A drone's camera pod hangs between two brackets and nods about a cross axis. This is the left one, on the servo's side. Datum: floor under the craft's middle, x right, y forward, z up, in mm.

- Tilt axis: y 64.8, z 15.2. The pod's side is at x -12, with a 5.6 hole.
- Servo: its face is at x -7.6. Its shaft, 3 across with flats 2.2 apart, ends at x -10.3 and must not turn in the bracket. Stall torque is 15 N·mm.
- Body: a slot takes the bracket's root, x -4.5 outward, y 39.8 forward and out through the body's front at y 49.8, z 13 to 15.5, with pilot holes for 1.4 screws above (-6.6, 46) and (-9.7, 42.2).
- The pod's back sweeps a 13.3 radius about the axis.
- A folded motor needs a 9.3 radius round (-21.7, 37.6).
- The outside should look like a gimbal motor.
- 100,000 a year.

The bracket is a long, thin arm in front of the craft, where it gets knocked, so I mould it in PC-ABS.

A round drum, 13 mm across, gives the gimbal look. Inside it a 5.4 mm axle runs through the pod's hole with 0.2 mm of play and carries the pod. The axle ends 0.5 mm short of the servo, and a slot in it takes 2.2 mm of the flatted shaft. The slot narrows to within 0.02 mm of each flat, so the camera can rock by only about 1° either way. As the shaft can't turn, the servo turns the pod.

Drum and arm are shells of 1.1 mm, open toward the pod, with two ribs along the arm. These hollows and the axle's slot face one way, so the mould frees them as it opens. The two screw holes run across that way and need a slide with two pins, drawn out downward.

At the rear a tongue 2.4 mm thick fills the body's slot and takes two screws from below. A gusset widens the neck before it, cut on a slant to clear the folded motor.

The part in build123d (millimetres):

```python
"""Left camera bracket."""

import functools
import math
from collections import namedtuple
from build123d import *

WALL = 1.2  # lower shell and covers
THIN = 1.1  # arms, camera pod and module
DRAFT = 1.0
RIB_DRAFT = 0.6
Screw = namedtuple("Screw", "d pilot clear head high boss bore")
SMALL_SCREW = Screw(1.4, 1.1, 1.6, 2.7, 1.15, 2.9, 2.9)
TUB_Z = 14.3  # underside of the battery bay
BAY_Z = TUB_Z + WALL
BRACKET_SCREWS = [(6.6, 46), (9.7, 42.2)]
TONGUE_X, TONGUE_Y, TONGUE_Z, GUSSET_Y = 4.6, (39.9, 50.9), (TUB_Z - WALL, BAY_Z), 43  # the camera brackets' tongues
TILT_Y, TILT_Z = 64.8, 15.2
DRUM_D, DRUM_X, BRACKET_X, AXLE_D = 13, (12.4, 17.8), 16, 5.4
BRACKET = [(45.6, TUB_Z - WALL, 0), (TILT_Y, TUB_Z - WALL, 0), (TILT_Y, 20, 0), (51.5, 22.8, 3), (45.6, 20, 1.5)]  # y, z
SERVO_X = (-7.6, 4.9)
SERVO_FLAT = 1.1


def slope(degrees):
    return math.tan(math.radians(degrees))


def rect(x0, x1, y0, y1, r=0):
    return [(x0, y0, r), (x1, y0, r), (x1, y1, r), (x0, y1, r)]


def outline(corners, inset=0.0, z=0.0):
    """A closed wire through corners (x, y, radius), listed anticlockwise, moved inward by inset."""
    points, turns = [Vector(c[0], c[1], z) for c in corners], []
    for k, (point, corner) in enumerate(zip(points, corners)):
        a, b = (point - points[k - 1]).normalized(), (points[(k + 1) % len(points)] - point).normalized()
        half = math.atan2(a.cross(b).Z, a.dot(b)) / 2
        inward, way = Vector(-(a + b).Y, (a + b).X).normalized(), math.copysign(1, half)
        point += inward * (inset / math.cos(half))
        r = max(corner[2] - way * inset, 0.2) if len(corner) > 2 and corner[2] else 0
        reach = r * math.tan(abs(half))
        turns.append((point - a * reach, point + inward * (way * r * (1 / math.cos(half) - 1)), point + b * reach))
    edges = []
    for this, after in zip(turns, turns[1:] + turns[:1]):
        if (this[2] - this[0]).length > 1e-6:
            edges.append(Edge.make_three_point_arc(*this))
        if (after[0] - this[2]).length > 1e-6:
            edges.append(Edge.make_line(this[2], after[0]))
    return Wire(edges)


def prism(corners, z0, z1, inset=0.0, draft=DRAFT, true_at=None, on=Plane.XY):
    """An outline drawn from z0 to z1, narrowing that way by its draft. It has its given size at z0, or at true_at."""
    way, level = math.copysign(1, z1 - z0), z0 if true_at is None else true_at
    if not draft:
        return on * Solid.extrude(Face(outline(corners, inset, z0)), (0, 0, z1 - z0))
    return on * Solid.make_loft([outline(corners, inset + (z - level) * way * slope(draft), z) for z in (z0, z1)], ruled=True)


def peg(x, y, z0, z1, d, draft=RIB_DRAFT):
    """A round boss or hole, d across at z0 and narrowing toward z1; a negative draft widens it."""
    base, high = Plane((x, y, z0), x_dir=(0.6, 0.8, 0), z_dir=(0, 0, z1 - z0)), abs(z1 - z0)
    return Solid.make_cone(d / 2, d / 2 - high * slope(draft), high, base) if draft else Solid.make_cylinder(d / 2, high, base)


def bracket_body(inset=0.0):
    """Drum and flat arm; the hollow side faces the pod."""
    x0 = DRUM_X[0] - inset
    drum = Plane.YZ * peg(TILT_Y, TILT_Z, x0, DRUM_X[1] - inset, DRUM_D - 2 * inset, DRAFT)
    if not inset:
        drum = drum.fillet(0.8, drum.faces().sort_by(Axis.X)[-1].edges())
    return drum + prism(BRACKET, x0, BRACKET_X - inset, inset, true_at=DRUM_X[0], on=Plane.YZ)


def bracket_screw_holes(low=0):
    return [peg(x, y, TONGUE_Z[1], low, SMALL_SCREW.clear, -RIB_DRAFT) for x, y in BRACKET_SCREWS]


def bracket_gusset():
    """Widens the neck between the bracket's arm and its tongue, clear of the folded rear motor."""
    return prism([(DRUM_X[0], GUSSET_Y), (BRACKET_X - 0.2, BRACKET[0][0]), (BRACKET_X - 0.2, BRACKET[0][0] + 1), (DRUM_X[0], BRACKET[0][0] + 1)], TONGUE_Z[0] + 0.07, TONGUE_Z[1], draft=0)


@functools.cache
def make_right_camera_bracket():
    with BuildPart() as bracket:
        add(bracket_body())
        with Locations((sum(DRUM_X) / 2, TILT_Y, TILT_Z + DRUM_D / 2 - 0.85)):
            Sphere(1, rotation=(0, 90, 0))  # the pip on the drum; it strips from the mould
        add(bracket_body(THIN), mode=Mode.SUBTRACT)
        # two ribs, the axle with a socket for the servo's shaft, and the tongue that is screwed under the lower shell
        for z0, z1 in ((TONGUE_Z[0] + 0.5, TONGUE_Z[1]), (TONGUE_Z[1] + 1.2, TONGUE_Z[1] + 1.2 + THIN)):
            add(prism(rect(BRACKET[0][0], TILT_Y - 1.8, z0, z1), DRUM_X[1], DRUM_X[0], draft=RIB_DRAFT, true_at=DRUM_X[0], on=Plane.YZ) & bracket_body(THIN / 2))
        end = 0.5 - SERVO_X[0]
        add(Plane.YZ * peg(TILT_Y, TILT_Z, DRUM_X[1] - 0.5, end, AXLE_D + 0.1))
        socket = Solid.make_loft([Plane.YZ * outline(rect(TILT_Y - 1.55, TILT_Y + 1.55, TILT_Z - SERVO_FLAT - 0.02, TILT_Z + SERVO_FLAT + 0.02, 0.5), inset, x)
                                  for inset, x in ((-0.03, end - 1), (0.07, DRUM_X[1] - THIN))], ruled=True)
        add(socket, mode=Mode.SUBTRACT)
        add([prism(rect(*TONGUE_Y, *TONGUE_Z), DRUM_X[0], TONGUE_X, draft=RIB_DRAFT, on=Plane.YZ), bracket_gusset()])
        add(bracket_screw_holes(), mode=Mode.SUBTRACT)
    return bracket.part


with BuildPart() as bracket:
    add(make_right_camera_bracket())
    mirror(about=Plane.YZ, mode=Mode.REPLACE)

result = bracket.part
```
